This conductor joins the breaker of a 48 V battery module to its two negative terminals, under the top panel.

Positions are from the panel's centre, x to the right, y toward the lid; depths are from the panel's inner face.

- Terminal posts: 16 mm across, tapped M8, at (60, ±60), ending 25 mm deep.
- Insulator: M6, at (-196, -68), ending 25 mm deep.
- Breaker outlet: a copper flag 25 mm square at (-171, -68), its upper face 28 mm deep. It is bolted from below with M8 at 12 N m and undone whenever the breaker is changed. The breaker's clamp must not take that torque.
- Keep out: y below -30 for x = -70 to 20, where a push button at (-57, -46) and plugs hang down; the display, y above 10 for x = -117 to -1; the breaker, y above -52.5 for x = -185 to -157.
- Current: 157 A continuous. A second module may feed another 157 A in at one post.
- Dry indoor air; 1,000 pieces a year.

Posts and insulator end at one level and the outlet lies 3 mm lower, so a flat 3 mm blank meets all of them without a bend. It is laser cut from ETP copper and tinned, then epoxy coated between the joints because leads and plugs hang close by.

At 25 mm wide it has 75 mm², and 157 / 75 = 2.1 A/mm². With a second module at full current, part of the crosspiece between the posts would carry 314 A, or 4.2 A/mm²; that is to be tested.

A straight run from the outlet to the posts would cross the space of the hanging plugs. The bar therefore steps over at 45° into a lane at y = -16, between button and display.

The outlet's M8 nut is pressed into the bar, so the bolt's torque ends there and not in the breaker's clamp. Across the nut's hole the bar sees at most 12,000 / 289 = 42 MPa. The insulator, 25 mm beside the joint, holds the end that would otherwise hang from the posts 230 mm away.

The part in build123d (millimetres):

```python
"""Negative bar. From its insulator and the breaker's outlet, between push button and display, to both black terminals. x and y are the panel's; z = 0 is the bar's underside, 28 mm below the panel's inner face, and z points up to the panel."""

from itertools import pairwise
from build123d import *

Z = Vector(0, 0, 1)
SIDES = (-1, 1)
CLEAR = {3: 3.4, 4: 4.5, 5: 5.5, 6: 6.6, 8: 9}
WIDE_CLEAR = {3: 3.6, 4: 5, 5: 6.4, 6: 7.4, 8: 10}  # across bends and welds
CLINCH_HOLE = {3: 4.2, 4: 5.4, 5: 6.4, 8: 10.5}
MINUS_X = 60
TERMINAL_PITCH = 120
BREAKER_AT = (-171, -10)
BREAKER_L = 85
BAR_W = 25
BAR_T = 3
BAR_CORNER = 3
TONGUE_FREE = 3
OUTLET_Y = BREAKER_AT[1] - BREAKER_L / 2 - TONGUE_FREE - BAR_W / 2  # the joint that frees the breaker; a ratchet reaches it from the left side
NEGATIVE_END_X = BREAKER_AT[0] - BAR_W  # the insulator beside that joint
NEGATIVE_TURN_X, NEGATIVE_LANE_Y = -132, -16


def band(points, wide, radius=None):
    """A band of even width along a centre line: the flat bar's outline. The inner radius is its width unless given."""
    line, radius = [Vector(p) for p in points], radius or wide
    ways = [(b - a).normalized() for a, b in pairwise(line)]
    normals = [Z.cross(way) for way in ways]
    mitres = [(a + b) / (1 + a.dot(b)) for a, b in pairwise([normals[0], *normals, normals[-1]])]
    right, left = ([p + m * (side * wide / 2) for p, m in zip(line, mitres)] for side in SIDES)
    with BuildSketch() as section:
        Polygon(*right, *reversed(left), align=None)
        for k, (a, b) in enumerate(pairwise(ways), 1):
            inner, outer = (left[k], right[k]) if a.cross(b).Z > 0 else (right[k], left[k])
            fillet(section.vertices().sort_by_distance(inner)[0], radius)
            fillet(section.vertices().sort_by_distance(outer)[0], radius + wide)
    return section.sketch


lane, turn = NEGATIVE_LANE_Y, NEGATIVE_TURN_X
with BuildPart() as bar:
    with BuildSketch() as outline:
        add(band([(NEGATIVE_END_X - BAR_W / 2, OUTLET_Y), (turn, OUTLET_Y), (turn + lane - OUTLET_Y, lane), (MINUS_X, lane)], BAR_W, 10))
        fillet(outline.vertices().group_by(Axis.X)[0], BAR_CORNER)
        with Locations((MINUS_X, 0)):
            RectangleRounded(BAR_W, TERMINAL_PITCH + BAR_W, BAR_CORNER)
            with GridLocations(0, TERMINAL_PITCH, 1, 2):
                Circle(CLEAR[8] / 2, mode=Mode.SUBTRACT)
    extrude(amount=BAR_T)
    for x, across in ((NEGATIVE_END_X, WIDE_CLEAR[6]), (BREAKER_AT[0], CLINCH_HOLE[8])):
        with Locations((x, OUTLET_Y)):
            Hole(across / 2)

result = bar.part
```
